Job: close the gap between the two skins of a drone's tail panel, just ahead of a hinged control surface. The part makes the panel a closed box and keeps rain out of the servo bay.

Take the hinge line as datum. The surface's round nose has a radius of 8.25 mm about it and swings 25° each way. The skins are 1 mm plywood and end 6 mm ahead of the hinge. At 10 mm ahead their inner faces are 16.2 mm apart, even about the hinge's plane. Ribs stand at both ends, 330 mm apart face to face.

In the worst case the box passes 0.5 N per mm of length in shear. The neighbours are plywood on metal tubes, in frost and in sun up to 70 °C. Each tail has four such bays, so we need 600 a year.

The part is a plain web between skins and ribs, so a flat strip will do. I cut it by laser from 3 mm plywood, like the pieces that it is glued to, and seal it with epoxy on faces and edges.

Its rear face lies 10 mm ahead of the hinge. That leaves 1.75 mm to the round nose, the same at every angle, and lets the skins reach 4 mm past the strip, so they cover the gap.

The strip is 15.8 mm high and 329.6 mm long, which leaves 0.2 mm for glue at each end and along the rear of each edge. Toward the front the skins rise, and the gap grows to 0.5 mm. Its 3 mm thickness is there for the glue: 0.5 N/mm on an edge that wide is 0.17 MPa. A 1 mm strip would carry the shear too, but it would be hard to keep upright while the skins go on.

CAD program (CadQuery, mm):

```python
"""Tail shroud, drawn flat: x runs along the hinge from the control surface's end, 1.5 from the rib; y = 0 is the hinge's plane; z runs through the thickness. In the tail its faces lie 10 and 13 ahead of the hinge."""

import math
import cadquery as cq

BOND = 0.2
SKIN, TRAILING = 1, 1.3  # a skin's wall, and its height at the trailing edge. Birch aircraft plywood, face grain spanwise
RIB_T = 3
HINGE_RIB_T = 4
TAIL_CHORD = 215
TAIL_FOIL = 0.065
TAIL_FROM = 32
TAIL_TO = 704
TAIL_RIBS = (TAIL_FROM, (TAIL_FROM + TAIL_TO - HINGE_RIB_T) / 2, TAIL_TO - HINGE_RIB_T)
FLAP_CHORD = 52
SHROUD_Y = 10
END_PLAY = 1.5  # between the control surface and the rib at each end
RUDDER_L = TAIL_RIBS[1] - TAIL_RIBS[0] - HINGE_RIB_T - 2 * END_PLAY


def foil_height(u, chord, height):
    return 10 * height * chord * (0.2969 * u**0.5 - 0.126 * u - 0.3516 * u**2 + 0.2843 * u**3 - 0.1036 * u**4) + math.copysign(TRAILING, height) * u


def tail_plan(x):
    return TAIL_CHORD, 0


def skin_z(plan, x, y, height):
    chord, nose = plan(x)
    return foil_height((nose - y) / chord, chord, height)


TAIL_HINGE_Y = FLAP_CHORD - TAIL_CHORD


def make_tail_shroud():
    half = skin_z(tail_plan, 0, TAIL_HINGE_Y + SHROUD_Y, TAIL_FOIL) - SKIN - BOND
    return (
        cq.Workplane("XY")
        .center(RUDDER_L / 2, 0)
        .rect(RUDDER_L + 2 * (END_PLAY - BOND), 2 * half)
        .extrude(RIB_T)
    )


result = make_tail_shroud()
```
